Two stands in a welded frame carry one fixed axle, 24.95 mm in diameter, on which the sprung wheel arms of an indoor carrier swing. Taking the axle's line as datum: the base plate's top is 33 mm below it, and a 25 mm square rail, its corners rounded to 3 mm, runs from 132 to 157 mm above. The stand's outboard face lies against the rail's inner face, and the two stands' outboard faces are 335 mm apart. A wheel arm swings 2.5 mm outboard of that face. On the inboard face of one stand, a small plate held by two M6 screws, 22 mm apart and 18.5 mm above the axle's line, keeps the axle from sliding and turning. Each stand sees up to 300 N across the axle, and the one with the small plate also takes up to 400 N along it. The wheels must stay parallel. 240 a year.

Parallel wheels need two bores in one line, and welding would spoil bores made beforehand. So the stand is a flat laser-cut blank of S235, and once the frame is welded both stands are drilled and reamed to 25 mm in one pass, then tapped for the keeper's screws. A 0.5 mm chamfer leads the axle in.

At 8 mm thick, the bore sees 300/(25 x 8) = 1.5 MPa. The thickness also gives the M6 threads enough length.

The plate is 60 mm wide from its foot to 30 mm above the axle, then tapers to 36 mm at the top. It ends 152 mm above the axle's line, so it laps the rail by 20 mm and stops 5 mm below the rail's top. Only 2 mm of that is flat, the rest is the rounded corner, so the upper weld gets legs of 3 mm and no more. Held at foot and rail, it can't lean under the pull along the axle. The outboard face is plain, because the arm passes so close.

The model, in build123d:

```python
"""Pivot stand. The outboard face is z = 0, on the pivot; y is up. Both stands are reamed in line once the frame is welded."""

from build123d import *

SHEET = 1.5
SHELL_TOP = 225
WALL_TOP = SHELL_TOP - SHEET
BASE_Z = 28
BASE_T = 4
BASE_TOP = BASE_Z + BASE_T
RIVET_NUT_HEAD = 1.5
RAIL_TOP = WALL_TOP - RIVET_NUT_HEAD
STAND_T = 8
STAND_W = 60
STAND_TIP = 36
STAND_TOP = RAIL_TOP - 5
PIVOT_Z = 65
AXLE_D = 25
KEEPER = (40, 20, 2)
KEEPER_SCREWS = 22
KEEPER_BITE = 4
KEEPER_Y = AXLE_D / 2 - KEEPER_BITE + KEEPER[1] / 2
PILOT_EDGE = 0.5
KEEPER_HOLES = [(s * KEEPER_SCREWS / 2, KEEPER_Y) for s in (1, -1)]


def holes(places, diameter):
    """Round holes in the sketch that is being drawn."""
    with Locations(*places):
        Circle(diameter / 2, mode=Mode.SUBTRACT)


foot, top, half, tip = BASE_TOP - PIVOT_Z, STAND_TOP - PIVOT_Z, STAND_W / 2, STAND_TIP / 2
with BuildPart() as stand:
    with BuildSketch():
        Polygon((-half, foot), (half, foot), (half, half), (tip, top), (-tip, top), (-half, half), align=None)
        holes(KEEPER_HOLES, 6)
    extrude(amount=-STAND_T)
    CounterSinkHole(AXLE_D / 2, AXLE_D / 2 + PILOT_EDGE, counter_sink_angle=90)

result = stand.part
```
